This compound gear delivers 0.27 N m to a servo's output at stall, at up to 153 rpm, and turns on a fixed 2 mm steel pin. Take its lower end as zero height: another gear ends 0.1 mm below. A 9-tooth nylon pinion, module 0.45, shift 0.4, drives it at 33:9 from 9.6 mm away, free of its own body from 6.0 to 10.4 mm. On the opposite side, 11.5 mm away, it drives the output wheel of 27 teeth, module 0.6, shift −0.2, between 0 and 6.0 mm, at 27:11. Above that wheel stands the output's neck, 6.9 mm across. A fixed sleeve, 4.4 mm across, comes down round the pin to 9.1 mm and limits the gear upward. Expect grease, dry to damp air, and 300,000 pieces a year.

The output wheel fills the space up to 6 mm, so the pinion points down beside it and the 33-tooth wheel passes over it at 6.5 mm, leaving a 0.5 mm gap. The wheel's tip radius is 7.8 mm, which clears the output's neck by at least 11.5 − 3.45 − 7.8 = 0.25 mm.

PA6 with 30% glass fibre is moulded in one piece. The pinion's teeth carry about 81 N, so they have module 0.6 and the full 6 mm of face. Their roots stay 1.7 mm from the bore. At stall I estimate that their root fillets reach about 80 MPa, where damp plain PA6 yields near 45 MPa. The glass-filled grade holds about 110 MPa when damp, 1.4 times the load. It also swells about 0.4% less than plain PA6, which adds some 0.01 mm of play at the pinion's mesh and 0.02 mm at the wheel's. The glass is harder on the gears that it meets, and the grease slows that wear. It also calls for a hardened mould and a carbide reamer.

The wheel is 3.9 mm wide but cored from above to a 1.9 mm web, which avoids a thick section. The core also makes room for the fixed sleeve, which meets a sunk hub at 9.0 mm with 0.1 mm of end play.

The bore is reamed to 2.03 mm. A 3.6 mm countersink takes the gate off the lower end, where the gear bears on its neighbour.

The model, in FreeCAD:

```python
"""Third gear, moulded in PA6 with 30% glass fibre for the stall load on the pinion's roots."""

import math
import FreeCAD as App
import Part
from FreeCAD import Vector

INSIDE_R = 0.3
BOSS_DRAFT = 1.0
RUNNING_FIT = 0.03  # of the gears on their pins; the bores are reamed after moulding
STAGE_1 = dict(module=0.3, pinion=9, wheel=55, pinion_shift=0.45, wheel_shift=-0.6, face=1.1)
STAGE_2 = dict(module=0.3, pinion=12, wheel=51, pinion_shift=0.45, wheel_shift=-0.14, face=1.8)
STAGE_3 = dict(module=0.45, pinion=9, wheel=33, pinion_shift=0.4, wheel_shift=-0.2, face=3.9)
STAGE_4 = dict(module=0.6, pinion=11, wheel=27, pinion_shift=0.25, wheel_shift=-0.2, face=6.0)
PRESSURE_ANGLE = 20
BACKLASH = 0.06  # at each mesh once the nylon has swollen, without the 0.01 to 0.02 that the glass adds here: 0.1 module at the last, where the horn feels it, and 0.2 at the fine ones
TOOTH = {"pinion": (0.9, -1.0, -1.25), "wheel": (1.0, -0.7, -1.15)}
DECK, GEAR_GAP, CASE_GAP = 21.2, 0.5, 0.4  # gaps between two gears, and between a gear and what stands still
GEAR_1_Z = DECK + CASE_GAP
GEAR_2_Z = GEAR_1_Z + STAGE_1["face"] + GEAR_GAP
GEAR_3_Z = GEAR_2_Z + STAGE_2["face"] + GEAR_GAP
OUTPUT_TEETH_Z = GEAR_3_Z
WHEEL_3_Z = OUTPUT_TEETH_Z + STAGE_4["face"] + GEAR_GAP
TRAIN_TOP = WHEEL_3_Z + STAGE_3["face"]
HUB_3_TOP, HUB_3_D, RIM_3_D, WEB_3_T = 34.5, 4.0, 10.6, 1.9  # the hub is sunk, for the fixed sleeve round the pin
GATE_3_D = 3.6
CENTRE_PIN = dict(d=2.0, length=19.8, z=18.3, boss=4.4)


def polar(radius, degrees):
    return Vector(radius * math.cos(math.radians(degrees)), radius * math.sin(math.radians(degrees)), 0)


def edges_at(part, z):
    return [e for e in part.Edges if all(abs(v.Z - z) < 0.001 for v in e.Vertexes)]


def drafted(z, way, diameter, amount, angle):
    """A round boss from z upward (way 1) or downward (way -1), with draft so that it narrows away from there."""
    end_r = diameter / 2 - amount * math.tan(math.radians(angle))
    return Part.makeCone(diameter / 2, end_r, amount, Vector(0, 0, z), Vector(0, 0, way))


def tooth_radii(stage, member):
    """The radii of the tip, of the start of the root fillet and of the root."""
    return [stage["module"] * (stage[member] / 2 + stage[f"{member}_shift"] + height) for height in TOOTH[member]]


def toothed(stage, member, mesh_angle):
    """Involute teeth with round roots. At mesh_angle a pinion has a tooth and a wheel has a gap."""
    module, count, shift = stage["module"], stage[member], stage[f"{member}_shift"]
    alpha, pitch_r, step = math.radians(PRESSURE_ANGLE), module * count / 2, 360 / count
    base_r, (tip_r, fillet_r, root_r) = pitch_r * math.cos(alpha), tooth_radii(stage, member)
    foot_r = max(base_r, fillet_r)
    mid_r = (2 * foot_r + tip_r) / 3
    thickness = module * (math.pi / 2 + 2 * shift * math.tan(alpha)) - BACKLASH / 2

    def flank(radius, angle, side):
        roll = math.acos(base_r / radius)
        half = thickness / (2 * pitch_r) + math.tan(alpha) - alpha - math.tan(roll) + roll
        return polar(radius, angle + side * math.degrees(half))

    edges = []
    for k in range(count):
        at = mesh_angle + step * (k if member == "pinion" else k + 0.5)
        edges += [
            Part.Arc(*(flank(r, at, -1) for r in (foot_r, mid_r, tip_r))).toShape(),
            Part.LineSegment(flank(tip_r, at, -1), flank(tip_r, at, 1)).toShape(),
            Part.Arc(*(flank(r, at, 1) for r in (tip_r, mid_r, foot_r))).toShape(),
            Part.Arc(flank(foot_r, at, 1), polar(root_r, at + step / 2), flank(foot_r, at + step, -1)).toShape(),
        ]
    return Part.Face(Part.Wire(edges))


def lead_in(x, y, z, diameter, way, size):
    """The 45 degree mouth of a hole that runs from z upward (way 1) or downward (way -1)."""
    return Part.makeCone(diameter / 2 + size, diameter / 2 - size, 2 * size, Vector(x, y, z), Vector(0, 0, way))


wheel_z, height, bore = WHEEL_3_Z - GEAR_3_Z, TRAIN_TOP - GEAR_3_Z, CENTRE_PIN["d"] + RUNNING_FIT
web_top = wheel_z + WEB_3_T
pinion = toothed(STAGE_4, "pinion", 0).extrude(Vector(0, 0, wheel_z))
wheel = toothed(STAGE_3, "wheel", 180).extrude(Vector(0, 0, STAGE_3["face"]))
gear = pinion.fuse(wheel.translated(Vector(0, 0, wheel_z))).removeSplitter()
# the web is cored from above, round a low hub
gear = gear.cut(drafted(height, -1, RIM_3_D, height - web_top, BOSS_DRAFT))
gear = gear.fuse(drafted(web_top, 1, HUB_3_D, HUB_3_TOP - GEAR_3_Z - web_top, BOSS_DRAFT)).removeSplitter()
gear = gear.makeFillet(INSIDE_R, edges_at(gear, web_top))
gear = gear.cut(Part.makeCylinder(bore / 2, height))
gear = gear.cut(lead_in(0, 0, 0, bore, 1, (GATE_3_D - bore) / 2))

result = gear
Part.show(result)
```
